Lower half of the front torso of a 380 g indoor robot cat for children from three. Datum: shoulder axis along x, seam z = 0, y rearward, mm.
- Upper half: meets at z = 0; 4.4 posts reach z -0.8 at (±16.6, -17.5) and (±16.6, 10).
- Leg hubs: 15 mm journals at |x| 22 to 24; 28 mm rings outside them.
- Shoulder gearbox, x -12.5 to 7.5: 3.6 mm peg towards -x at y 0, z -12.5; 18 N.
- Waist gearbox, y 14.8 to 34.8: pegs towards +y at x ±12.5, z 0; 18 N each.
- Rump: collar of 20 mm bore radius, y 36.9 to 39.3, rolls about y and must stay on.
- Slide switch (y 19.5) and USB-C socket (y 28): plates at z -17.7, holes at x ±7.5; knob 2.8 square, travel 2.6; socket 8.9 x 3.2, 6.5 deep; plug 12.35 x 6.5.
- 3 mm lamp at y 13.2.
- 100,000 a year.

Everything this half carries can be laid in from above, so I make it an open ABS shell that parts on the seam, with 1.8 mm walls and 1.5° of draft outside. Behind the panel sunk 0.7 mm into the breast, 1.1 mm of wall is left.

Four wells from below take screws into the posts. Each post stands in a recess 0.8 mm deep, which lines up the halves, and 1.3 mm of floor lies under each screw head.

Ribs 2.1 mm thick carry the journals in half bores of 15.25 mm. The shoulder peg drops into a fork, 3.66 mm wide at its foot and open to the seam. Webs with half holes take the waist pegs.

For the rump I form half a hollow spigot of 19.85 mm radius. Its end flange of 21.6 mm radius keeps the collar on, and the 18 mm radius inside leaves a way for wires.

Switch and socket sit on bosses. A recess of 12.9 x 7.1 mm lets the plug body reach the mouth of the socket.

The part in FreeCAD (millimetres):

```python
"""Chest bottom."""

import math
import FreeCAD as App
import Part
from FreeCAD import Vector

WAIST_Y = 36.5
WALL = 1.8
THIN = 1.2  # lid of a gearbox, and the walls round the recess for the plug
SKIN_DRAFT = 1.5
CORE_DRAFT = 0.6
GAP = 0.15  # round a piece that lies in another
FAR = 40  # past any skin
SHORT_SCREW_LENGTH = 5
PILOT_D, PASS_D, BOSS_D = 1.8, 2.5, 4.4
WELL_D, SLEEVE_D = 4.7, 7  # the well that sinks a head, and its outside
REGISTER, WELL_FLOOR = 0.8, 1.3  # each boss stands in a recess of the other shell
CHEST_ROWS = ((-28, 0, 0, 0, 2.4), (-28, 12, 7, 8, 2.4), (-18.5, 27, 17.5, 24, 2.4), (-3, 32.5, 25, 29, 2.4), (13, 29, 25.5, 26.5, 2.2),
              (27, 25, 24.5, 25, 2), (37, 23.8, 23.8, 23.8, 2), (51, 21, 21, 21, 2), (62, 10, 10, 10, 2), (62, 0, 0, 0, 2))
CHEST_SCREWS = ((-16.6, -17.5), (16.6, -17.5), (-16.6, 10), (16.6, 10))
CHEST_PANEL, PANEL_SUNK, PANEL_END = ((5.8, -9.2, 2.2), (-5.8, -9.2, 2.2), (-12, -30, 2.2), (12, -30, 2.2)), 0.7, -15
WAIST_R, WAIST_BORE_R, WAIST_FLANGE_R, WAIST_LIP = 20, 18, 21.6, 2.8
WAIST_BEVEL_R = 22.5  # where the chest starts to fall into the groove
BEARING_X = (22, 24.1)  # the rib that carries a leg hub
RING_R = 14
HUB_D = 15
SWITCH_Y, SOCKET_Y, PORT_Z, PORT_SCREW_X, PORT_PLATE = 19.5, 28, -17.7, 7.5, 0.6  # switch and charging socket
SWITCH_TRAVEL, KNOB = 2.6, 2.8
LAMP_Y = 13.2
LAMP_Z = -21.2
LAMP_D = 3
USB_SHELL, USB_LENGTH, USB_PLUG = (8.9, 3.2), 6.5, (12.9, 7.1)  # USB type C receptacle, and room for a plug of 12.35 x 6.5
BOX_X, WAIST_BOX_Y = -12.5, 34.8  # the floor of the shoulder gearbox, in x, and of the waist gearbox, in y
BOX_DEPTH = 18.8
BOX_TOP = BOX_DEPTH + THIN
BOX_PEGS = ((0, -12.5), (0, 12.5))
PEG_D = 3.6


def lean(height, angle=CORE_DRAFT):
    return abs(height) * math.tan(math.radians(angle))


def rod(at, d, z0, z1):
    return Part.makeCylinder(d / 2, abs(z1 - z0), Vector(*at, min(z0, z1)))


def prism(face, z0, z1):
    return face.translated(Vector(0, 0, z0)).extrude(Vector(0, 0, z1 - z0))


def post(at, d, root, tip, angle=CORE_DRAFT):
    """A boss or core pin along z: d across at its tip, and drafted toward its root."""
    return Part.makeCone(d / 2 + lean(tip - root, angle), d / 2, abs(tip - root), Vector(*at, root), Vector(0, 0, tip - root))


def pilot(at, mouth, floor):
    """The cored hole for a tapping screw."""
    return post(at, PILOT_D - 2 * lean(floor - mouth), mouth, floor)


def rib(x0, x1, y0, y1, root, tip):
    """A rib or core blade along z with these sizes at its tip."""
    grow = lean(tip - root)
    low, high = (grow, 0) if tip > root else (0, grow)
    # a wedge tapers along y, so it is drawn lying down and then stood up
    body = Part.makeWedge(x0 - low, min(root, tip), -y1 - low, -y1 - high, x0 - high,
                          x1 + low, max(root, tip), -y0 + low, -y0 + high, x1 + high)
    return body.rotated(Vector(0, 0, 0), Vector(1, 0, 0), 90)


def turned(points, angle=360):
    """A body about y through points (radius, y); a half turn gives the half below z = 0."""
    corner_points = [Vector(r, y, 0) for r, y in points]
    face = Part.Face(Part.makePolygon(corner_points + corner_points[:1]))
    return face.revolve(Vector(0, 0, 0), Vector(0, 1, 0), angle)


def along_x(y, d, x0, x1, z=0):
    return Part.makeCylinder(d / 2, abs(x1 - x0), Vector(min(x0, x1), y, z), Vector(1, 0, 0))


def along_y(x, d, y0, y1, z=0):
    return Part.makeCylinder(d / 2, abs(y1 - y0), Vector(x, min(y0, y1), z), Vector(0, 1, 0))


def belt(circles, inset=0.0):
    """The face inside a line that runs anticlockwise round circles (x, y, radius) of one size, from one tangent to the next."""
    r = circles[0][2] - inset
    centres = [Vector(x, y, 0) for x, y, _ in circles]
    afters = centres[1:] + centres[:1]
    normals = [Vector(b.y - a.y, a.x - b.x, 0).normalize() for a, b in zip(centres, afters)]
    edges = []
    for k, (centre, after) in enumerate(zip(centres, afters)):
        middle = (normals[k - 1] + normals[k]).normalize()
        edges.append(Part.Arc(centre + normals[k - 1] * r, centre + middle * r, centre + normals[k] * r).toShape())
        edges.append(Part.LineSegment(centre + normals[k] * r, after + normals[k] * r).toShape())
    return Part.Face(Part.Wire(edges))


def corners(x, y, width, height, r):
    """The circles of a rounded rectangle."""
    return tuple((x + i * (width / 2 - r), y + j * (height / 2 - r), r) for i, j in ((1, 1), (-1, 1), (-1, -1), (1, -1)))


def both(shape):
    """The shape on one side, and its mirror image on the other."""
    return [shape, shape.mirror(Vector(0, 0, 0), Vector(1, 0, 0))]


def wells(places):
    """Screw wells in the shell: the holes from outside, the sleeves round them, and their registers."""
    floor = -(REGISTER + WELL_FLOOR)
    holes = [post(at, WELL_D, -FAR, floor).fuse(rod(at, PASS_D, floor - 1, -REGISTER / 2)) for at in places]
    return holes, [post(at, SLEEVE_D, -FAR, 0) for at in places], [rod(at, BOSS_D + GAP, 1, -REGISTER) for at in places]


def faired(rows):
    """The smooth run of rows that the guide rows span."""
    for _ in range(5):
        cut = [tuple(a + (b - a) * t for a, b in zip(p, q)) for p, q in zip(rows, rows[1:]) for t in (0.25, 0.75)]
        rows = [rows[0], *cut[1:-1], rows[-1]]
    return rows


def egg(rows):
    """A body with these rows along y, as its reach from the origin in any direction, less an inset."""
    table = faired(rows)
    places = [row[0] for row in table]

    def holds(x, y, z):
        if not places[0] < y < places[-1]:
            return False
        k = next(i for i, place in enumerate(places) if place > y)
        t = (y - places[k - 1]) / (places[k] - places[k - 1])
        _, width, plus, minus, full = (a + (b - a) * t for a, b in zip(table[k - 1], table[k]))
        return abs(x / width) ** full + abs(z / (plus if z > 0 else minus)) ** full < 1

    def skin(way):
        near, far = 0, 90
        for _ in range(22):
            middle = (near + far) / 2
            near, far = (middle, far) if holds(way.x * middle, way.y * middle, way.z * middle) else (near, middle)
        return near

    def reach(way, inset):
        length, step = skin(way), 0.02
        if not inset:
            return length
        across = way.cross(Vector(0.3, 0.5, 0.8)).normalize() * step
        slopes = [(skin((way + aside).normalize()) - skin((way - aside).normalize())) / (2 * step * length) for aside in (across, way.cross(across))]
        return length - inset * min(math.hypot(1, *slopes), 3.5)
    return reach


def dome(reach, inset, rings=16, spokes=48):
    """The half of a body below z = 0, lofted through rings, and leaning in from the seam for draft."""
    def spot(rise, turn):
        way = Vector(math.sin(turn) * math.cos(rise), math.cos(turn) * math.cos(rise), -math.sin(rise))
        return way * (reach(way, inset) * (1 - lean(math.sin(rise), SKIN_DRAFT) * math.cos(rise) ** 8))

    loops = [[spot(math.radians(88.8) * i / rings, math.tau * k / spokes) for k in range(spokes)] for i in range(rings + 1)]
    # the last ring is flattened, so that a plane closes it
    tip = loops[-1]
    crown = sum(tip, Vector(0, 0, 0)) * (1 / spokes)
    normal = (tip[0] - tip[spokes // 2]).cross(tip[spokes // 4] - tip[-spokes // 4]).normalize()
    loops[-1] = [point - normal * normal.dot(point - crown) for point in tip]

    wires = []
    for loop in loops:
        curve = Part.BSplineCurve()
        curve.interpolate(Points=loop, PeriodicFlag=True, Parameters=[float(k) for k in range(spokes + 1)])
        wires.append(Part.Wire([curve.toShape()]))
    return Part.makeLoft(wires, True, False, False, 8)


chest_reach = egg(CHEST_ROWS)


def chest_skin(inset=0.0):
    return dome(chest_reach, inset)


def leg_bearings():
    """The ribs that carry the leg hubs, and the half bores for hubs and rings."""
    inner, outer = BEARING_X
    walls = [rib(x0, x1, -RING_R - 2.5, RING_R + 2.5, -FAR, 0) for x0, x1 in ((inner, outer), (-outer, -inner))]
    recess = along_x(0, 2 * RING_R + 0.8, outer, FAR).cut(walls[0])
    return walls, both(along_x(0, HUB_D + 0.25, inner - 1, FAR).fuse(recess))


def waist_keep(y, slope):
    """All that lies on the chest's side of a shallow cone, which passes through y at the radius of the waist journal."""
    return turned([(0, y - slope * WAIST_R), (2 * FAR, y + slope * (2 * FAR - WAIST_R)), (2 * FAR, y - 100), (0, y - 100)])


journal, lip_end = WAIST_R - GAP, WAIST_Y + WAIST_LIP + 0.25
spigot = [(0, WAIST_Y - 1), (journal, WAIST_Y - 1), (journal, lip_end), (WAIST_FLANGE_R, lip_end + 0.15), (WAIST_FLANGE_R, lip_end + 1.5), (0, lip_end + 2.2)]
ribs, bores = leg_bearings()
peg, floor, lid = BOX_PEGS[1][1], BOX_X - 0.1, BOX_X + BOX_TOP + 0.1
holes, sleeves, registers = wells(CHEST_SCREWS)
ports = [(x, y) for y in (SWITCH_Y, SOCKET_Y) for x in (-PORT_SCREW_X, PORT_SCREW_X)]

outside = chest_skin()
outside = outside.common(waist_keep(WAIST_Y + 0.2, -0.1))
outside = outside.common(waist_keep(WAIST_Y + WAIST_BEVEL_R - WAIST_R, -1))
outside = outside.fuse(turned(spigot, 180)).removeSplitter()
panel = prism(belt(CHEST_PANEL), -PANEL_END, FAR).rotated(Vector(0, 0, 0), Vector(1, 0, 0), 90)
outside = outside.cut(panel.cut(chest_skin(PANEL_SUNK)))
outside = outside.cut(holes)
outside = outside.cut(prism(belt(corners(0, SWITCH_Y, KNOB + SWITCH_TRAVEL + 0.8, KNOB + 0.8, 0.5)), -FAR, PORT_Z))
outside = outside.cut(prism(belt(corners(0, SOCKET_Y, USB_SHELL[0] + 0.4, USB_SHELL[1] + 0.4, 1.4)), -FAR, PORT_Z))
outside = outside.cut(prism(belt(corners(0, SOCKET_Y, *USB_PLUG, 1.5)), -FAR, PORT_Z - USB_LENGTH + 0.1))
outside = outside.cut(rod((0, LAMP_Y), LAMP_D + 0.1, -FAR, LAMP_Z))

inside = chest_skin(WALL)
inside = inside.common(waist_keep(WAIST_BOX_Y + 0.25, -0.09))
inside = inside.fuse(turned([(0, WAIST_Y - 4), (WAIST_BORE_R, WAIST_Y - 4), (WAIST_BORE_R, lip_end + 4), (0, lip_end + 4)], 180)).removeSplitter()
inside = inside.cut(ribs)
inside = inside.fuse(bores).removeSplitter()
fork = rib(floor - 1.8, floor, -4.2, 4.2, -FAR, -(peg - 2))  # takes a peg of the shoulder gearbox
inside = inside.cut(fork.cut(rib(floor - 3, floor + 1, -PEG_D / 2 - 0.03, PEG_D / 2 + 0.03, 0, -(peg + PEG_D / 2 + 0.1))))
inside = inside.cut(rib(lid, lid + 1.4, -5, 0, -FAR, -15))
web = rib(peg - 3.5, WAIST_BORE_R + 1, WAIST_BOX_Y + 0.2, WAIST_BOX_Y + 2, -WAIST_BORE_R, 0)  # takes a peg of the waist gearbox
inside = inside.cut(both(web.cut(along_y(peg, PEG_D + 0.1, WAIST_BOX_Y - 1, WAIST_BOX_Y + 3))))
waist_lid = WAIST_BOX_Y - BOX_TOP - 0.15
inside = inside.cut(rib(-19, -15.5, waist_lid - 2.4, waist_lid, -FAR, -5))
inside = inside.cut(sleeves)
inside = inside.fuse(registers).removeSplitter()
inside = inside.cut(prism(belt(corners(0, SOCKET_Y, *USB_PLUG, 1.5), -THIN), -FAR, PORT_Z - USB_LENGTH + 0.1 + THIN))
inside = inside.cut([*(post(at, BOSS_D, -FAR, PORT_Z) for at in ports), post((0, LAMP_Y), LAMP_D + 2.4, -FAR, LAMP_Z - 1)])
inside = inside.fuse([pilot(at, PORT_Z + 0.5, PORT_Z + PORT_PLATE - SHORT_SCREW_LENGTH - 0.5) for at in ports]).removeSplitter()

result = outside.cut(inside).removeSplitter()
Part.show(result)
```
